- This part stands on a lifting cross beam and holds the support beam of a conveyor's middle belt. It rises 10 with them.
- Datum: top of the cross beam at the belt's middle, lowered.
- Cross beam: 80 wide, with M6 threads 118 either side of the middle.
- In the way: two fixed frame rails running along the belt, together 80 either side of the middle, from 36 to 136 up.
- Support beam: 40 wide, underside at 607, to be welded on.
- The belt's return run, 40 wide, passes through from 579 to 584. Below it a roller of 30 x 53 turns on an M8 screw at 551.
- At one station a guide with a 15.8 slot holds this part from 570 to 578 against 550 N of belt drag. The slot runs from 30 to 48 from the middle on each side, and the part must end short of 48.
- Load: 1.2 kN down. 120 a year.

The fork must step over two rails and let a belt through, all in one plane. That makes it a flat profile, laser cut from 15 mm S235, which also fits the guide's 15.8 slot.

Below, a saddle clears the rails by 8 at each side and by 10 above when lowered. Its feet, 22 high, turn outward to the M6 threads. Above, a 90 wide column has a 54 wide window for belt and roller. Two horns, 40.6 apart, locate the support beam for welding.

The saddle's bridge is the weak place. Each half carries 600 N over about 61 mm, or 37 N m, which gives 23 MPa in a section of 15 x 25.

The foot holes and the roller's screw hole run through the plate's edges, so they are drilled after cutting. One column leg is tapped M8, and the screw needs no nut.

CAD program (FreeCAD, mm):

```python
"""Middle fork. Stands astride the two frame rails. y points up from the top of the cross beam, z along the belt."""

import FreeCAD as App
import Part
from FreeCAD import Vector

RIGHT = Vector(1, 0, 0)
LEFT = Vector(-1, 0, 0)
BACK = Vector(0, 1, 0)
SIDES = (1, -1)
CLEAR = {3: 3.4, 4: 4.5, 5: 5.5, 6: 6.6, 8: 9, 10: 11, 12: 13.5}
CLOSE_M8 = 8.4
RAIL_H = 100
LOW_RAIL_Z = 270
BELT_PITCH = 630
BELTS_X = [k * BELT_PITCH for k in range(-2, 3)]
BELT_W = 40
LIFT_TOP = 891
LIFT_BEAM_H = 100
LIFT_OPEN = 136
HANG_Z = LOW_RAIL_Z + RAIL_H / 2
FORK_Z = HANG_Z - LIFT_OPEN
FORK_SEAT = LIFT_TOP - LIFT_BEAM_H - FORK_Z
SADDLE_HALF, SADDLE_H, SADDLE_LEG, SADDLE_SCREW = 88, 146, 18, 118
FORK_SCREWS_X = [x for x in BELTS_X if x] + [s * SADDLE_SCREW for s in SIDES]
FORK_W = 90
FORK_T = 15
FORK_WINDOW = 54
FORK_FOOT = 22
ROLLER_Z = 735


def drill(part, points, way, d, depth):
    for point in points:
        part = part.cut(Part.makeCylinder(d / 2, depth, Vector(*point), way))
    return part


def both_halves(half):
    return half + [(-a, b) for a, b in half[::-1]]


def outline(points, radius, thickness):
    """A polygon with rounded corners, as a plate centred on z = 0."""
    corners = [Vector(x, y, -thickness / 2) for x, y in points]
    plate = Part.Face(Part.makePolygon(corners + corners[:1])).extrude(Vector(0, 0, thickness))
    upright = [e for e in plate.Edges if e.BoundBox.ZLength > thickness / 2]
    return plate.makeFillet(radius, upright)


def fork(lower_half, sill, screws_x):
    """Straddles the belt's return run; its window begins at sill."""
    part = outline(both_halves(lower_half + [(FORK_W / 2, FORK_SEAT + 25), (BELT_W / 2 + 0.3, FORK_SEAT + 25), (BELT_W / 2 + 0.3, FORK_SEAT)]), 3, FORK_T)
    part = part.cut(outline(both_halves([(FORK_WINDOW / 2, sill), (FORK_WINDOW / 2, FORK_SEAT - 18)]), 6, 2 * FORK_T))
    part = drill(part, [(x, 0, 0) for x in screws_x], BACK, CLEAR[6], FORK_FOOT)
    part = drill(part, [(FORK_W / 2, ROLLER_Z - FORK_Z, 0)], LEFT, CLOSE_M8, FORK_W / 2)
    part = drill(part, [(-FORK_W / 2, ROLLER_Z - FORK_Z, 0)], RIGHT, 8, FORK_W / 2)
    return part


outside, toe, back = SADDLE_HALF + SADDLE_LEG, SADDLE_SCREW + 10, SADDLE_H + 25

result = fork([(SADDLE_HALF, SADDLE_H), (SADDLE_HALF, 0), (toe, 0), (toe, FORK_FOOT), (outside, FORK_FOOT), (outside, back), (FORK_W / 2, back)], back, FORK_SCREWS_X[-2:])
Part.show(result)
```
